Needed: the upright cross wall that carries a marking robot's paint pump on its front and its spray tool on its back. Positions are y to the left of the robot's centre plane and z above ground, in mm.

- Right side: riveted and welded to a lengthwise wall, whose left face is at y = 3. The rivets sit at z = 368 and 448, 15 mm ahead of this part's rear face.
- Left side: welded against a sheet face that lies in front of it, from y = 205 to 219.
- Spray tool, 4 kg: four M5 points at y = 22 and 141, z = 205 and 424. One person must be able to fit it from behind.
- Pump, 1.7 kg, its axis 51 mm ahead of the front face: four M5 feet at y = 48 and 128, z = 290 and 360.
- Hose and cables pass in 20 mm snap bushings at (32, 318), (29, 452), (132, 454) and (172, 430).
- A cover takes M5 screws at (22, 482) and (166, 482).
- Jolts reach 3 g. 400 a year.

Everything here bolts to one flat face, so the part is a 3 mm 5052 sheet, laser cut, with a single fold. The fold turns forward along the right edge and gives a lap with two 4.2 mm rivet holes. The left edge ends at y = 219 and lies flat against its neighbour for the weld.

The fixings differ by how they are reached. The two upper tool points are 5 mm holes for pressed-in studs, so one person can hang the tool and let go. The lower two are 6.4 mm holes for pressed-in nuts, and their screws come from behind. The pump also gets four studs.

At 3 g the pump pulls with 50 N on a 51 mm lever. Over feet 70 mm apart that is 36 N a pair, so 3 mm sheet is ample. The wall runs from z = 168 to 492, which takes in the lowest tool screws and the cover screws. Its outer top corner slopes down to 473.

The model, in OpenSCAD:

```openscad
/*
Tool wall. Upright cross wall in y, z: the spray tool hangs on two studs behind it, and the pump in front.

It is drawn lying down: the model's x is the robot's y, its y is the height z, and its z runs forward from the rear face.
*/

$fn = 96;
eps = 0.1;

AXLE_Z = 200;
SLOPE = 10;
WALL_T = 3;
WALL_R = 4;
SIDE_TOP = 286;
SIDE_OUT = 223;
WALL_RIVETS = [[113, 448], [113, 368]];  // clear of the tool wall's bend
TOOL_WALL_X = 98;
TOOL_WALL_Z = [168, 492];
COVER_Y = [0, 180, 163];
COVER_SCREWS = [[22, 482], [166, 482]];  // y, z
TOOL_FIXING_Y = [22, 141];
TOOL_SCREW_Z = 205;
TOOL_HANGER_Z = 424;
SPRAY_VALVE = [-47, 68, 251];
RETURN_VALVE = [7, 130, 318];
VALVE_PORT = 36;
PUMP_AT = [152, 88, 405];
PUMP_FEET = [80, 70, -80];
SPRAY_BUSH = [29, 452];  // y, z
RETURN_BUSH = [132, 454];
COAX_BUSH = [172, 430];
BUSH_D = 20;
CLINCH_M5 = 6.4;  // shank
RIVET_HOLE = 4.2;
CLEAR_M5 = 5.5;
STUD_HOLE = 5;
SIDES = [-1, 1];
LEG = 15;  // flange beyond its bend
CORNER = 3;

function z_at(x, w) = AXLE_Z + (w - x * sin(SLOPE)) / cos(SLOPE);

function arc(centre, r, from, to, steps = 24) =
    [for (i = [0:steps]) let (a = from + (to - from) * i / steps) centre + r * [cos(a), sin(a)]];

module rounds(points, d) {
    for (p = points) translate(p) circle(d = d);
}

PUMP_STUDS = [for (a = SIDES, b = SIDES)
    [PUMP_AT[1] + a * PUMP_FEET[0] / 2, PUMP_AT[2] + PUMP_FEET[2] + b * PUMP_FEET[1] / 2]];
FEED_Y = SPRAY_VALVE[1] - VALVE_PORT;
BUSHES = [[FEED_Y, RETURN_VALVE[2]], SPRAY_BUSH, RETURN_BUSH];
TOOL_SCREWS = [for (y = TOOL_FIXING_Y) [y, TOOL_SCREW_Z]];
TOOL_HANGERS = [for (y = TOOL_FIXING_Y) [y, TOOL_HANGER_Z]];

near = 2 * WALL_T + WALL_R;
far = SIDE_OUT - WALL_R;
foot = TOOL_WALL_Z[0];
top = TOOL_WALL_Z[1];

module wall_outline() {
    far_top = z_at(TOOL_WALL_X, SIDE_TOP);
    fall = atan((top - far_top) / (far - COVER_Y[1]));
    centre = [COVER_Y[1] - CORNER * tan(fall / 2), top - CORNER];
    polygon(concat(
        [[near, foot], [near, top]],
        arc(centre, CORNER, 90, 90 - fall),
        [[far, far_top], [far, foot]]
    ));
}

// The bend and its flange in x, z, with a short overlap into the wall
module lap_section() {
    bend_r = WALL_T + WALL_R;
    centre = [near, bend_r];
    high = bend_r + LEG;
    polygon(concat(
        [[near - bend_r, high]],
        arc(centre, bend_r, 180, 270),
        [[near + eps, 0], [near + eps, WALL_T]],
        arc(centre, WALL_R, 270, 180),
        [[near - WALL_R, high]]
    ));
}

// The flange seen from the side, in y, z
module lap_outline() {
    high = WALL_T + WALL_R + LEG;
    difference() {
        hull() {
            translate([foot, -eps]) square([top - foot, high - CORNER + eps]);
            for (y = [foot + CORNER, top - CORNER])
                translate([y, high - CORNER]) circle(CORNER);
        }
        rounds([for (p = WALL_RIVETS) [p[1], p[0] - TOOL_WALL_X]], RIVET_HOLE);
    }
}

module lap() {
    intersection() {
        translate([0, top + eps, 0])
            rotate([90, 0, 0])
                linear_extrude(top - foot + 2 * eps) lap_section();
        rotate([90, 0, 90])
            linear_extrude(near + 1) lap_outline();
    }
}

union() {
    linear_extrude(WALL_T)
        difference() {
            wall_outline();
            rounds(TOOL_SCREWS, CLINCH_M5);
            rounds(COVER_SCREWS, CLEAR_M5);
            rounds(concat(PUMP_STUDS, TOOL_HANGERS), STUD_HOLE);
            rounds(concat(BUSHES, [COAX_BUSH]), BUSH_D);
        }
    lap();
}
```
